Between the two plates of a vacuum valve's gate, 10.4 mm apart, runs a driver that lifts them 264 mm and, after they have landed, goes 10 mm further down to spread them with rollers. From its centre, with y up, it moves sixteen pairs of 8 × 20 mm rollers, axes level and touching at mid-thickness, on a 216 mm circle about y = 10, every 20° except at top and bottom; it straddles a carrier 40 mm wide, hung by a 60 mm head from y = 72 to 87, hangs on a 9.95 mm pin at y = 151, and holds four guide axles with 5.03 × 10 mm shanks, whose collars start at x = ±142, y = −60 and 90. Forcing a stuck gate pulls the pin with 14 kN; it works ungreased at 1.3e-9 mbar, baked at 150 °C (120 °C with the gate shut), 300 a year.

The driver is a flat piece with many openings, so it is laser cut from 304 plate. As rolled, 10 mm plate can be more than 0.4 mm too thick or out of flat, and would jam between the gate's plates. So the driver is cut from 12 mm plate, and both faces are then ground to 10 mm, +0/−0.1, flat within 0.1 mm. Beyond that, only the fits are machined: pin and axle holes are reamed, roller windows milled.

At 10 mm thick it has 0.2 mm of room on each side. The roller axes lie 4 mm either side of the middle, so the window edges push each roller at its widest line. The windows are 20.4 × 8.2 mm, with the cutter run past the corners to let square roller ends fit.

A 40.6 mm slot, open below, straddles the carrier. Above it, a 66 × 27 mm window holds the head on two shoulders and leaves 12 mm over it for the last 10 mm of travel.

The axle holes are 11 mm deep in the plate's edge. Cross holes of 5.5 mm open their blind ends, which would otherwise trap gas. Above the pin's hole 6 mm of steel is left, so a forced pull gives at most 14,000/(2 × 6 × 10) = 117 MPa in shear. Two openings of 32 × 130 mm save 0.6 kg.

The model, in build123d:

```python
"""Driver."""

from math import cos, radians, sin
from build123d import *

GAP = 0.2
BODY_W = 310
EDGE_T = 12
ROOM_W = BODY_W - 2 * EDGE_T
GATE_D = 270
OVERRUN = 10
DRIVER_T = 10
ROLLER_D, ROLLER_L, ROLLER_CIRCLE, ROLLER_PITCH = 8, 20, 216, 20  # DIN 5402
WINDOW, WINDOW_RELIEF = (ROLLER_L + 2 * GAP, ROLLER_D + GAP), 4  # the cutter runs on past the corners
SPINE_W = 40
SPINE_HEAD_W = 60
SPINE_NECK = 72
SPINE_TOP = 87
SPINE_ROOM = OVERRUN + 2
DRIVER_X, AXLES_AT = ROOM_W / 2 - 1, (-60, 90)
AXLE_D = 5
AXLE_SHANK = 10
AXLE_VENTS, VENT_D = [(s * (DRIVER_X - AXLE_SHANK - 2), y) for s in (-1, 1) for y in AXLES_AT], 5.5
EAR = 151
PIN_D = 10


def circle_of(d, n, start=0, at=(0, 0)):
    """n places on a circle of diameter d."""
    angles = [radians(start + 360 * i / n) for i in range(n)]
    return [(at[0] + d / 2 * cos(a), at[1] + d / 2 * sin(a)) for a in angles]


ROLLERS = [at for at in circle_of(ROLLER_CIRCLE, 360 // ROLLER_PITCH, ROLLER_PITCH / 2, (0, OVERRUN))
           if abs(at[0]) > SPINE_W / 2]  # concentric with the seal when shut


def driver_outline():
    """A fork round the carrier, whose head hangs in the window at the top of the slot."""
    low, high = AXLES_AT
    half = [(55, -112), (104, low - 12), (DRIVER_X, low - 12), (DRIVER_X, low + 12), (126, low + 12), (126, high - 12),
            (DRIVER_X, high - 12), (DRIVER_X, high + 12), (50, 135), (12, EAR + 11)]
    with BuildSketch() as s:
        Polygon(*half, *[(-x, y) for x, y in reversed(half)], align=None)
        fillet(s.vertices(), 5)
        with Locations((0, SPINE_NECK)):
            Rectangle(SPINE_W + 3 * GAP, GATE_D, align=(Align.CENTER, Align.MAX), mode=Mode.SUBTRACT)
            RectangleRounded(SPINE_HEAD_W + 6, SPINE_TOP - SPINE_NECK + SPINE_ROOM, 2.5, align=(Align.CENTER, Align.MIN), mode=Mode.SUBTRACT)
        with Locations((-58, 7), (58, 7)):
            RectangleRounded(32, 130, 10, mode=Mode.SUBTRACT)
    return s.sketch


def window():
    """Holds a pair of rollers."""
    with BuildSketch() as s:
        Rectangle(*WINDOW)
        with GridLocations(WINDOW[0] - WINDOW_RELIEF, 0, 2, 1):
            SlotCenterToCenter(WINDOW[1], WINDOW_RELIEF, rotation=90)
    return s.sketch


with BuildPart() as p:
    extrude(driver_outline(), DRIVER_T / 2, both=True)
    with BuildSketch(), Locations(*ROLLERS):
        add(window())
    extrude(amount=DRIVER_T, both=True, mode=Mode.SUBTRACT)
    with Locations((0, EAR)):
        Hole(PIN_D / 2)
    with Locations(*[Pos(s * DRIVER_X, y) * Rot(Y=90) for s in (-1, 1) for y in AXLES_AT]):
        Hole(AXLE_D / 2, AXLE_SHANK + 1)
    with Locations(*AXLE_VENTS):
        Hole(VENT_D / 2)

result = p.part
```
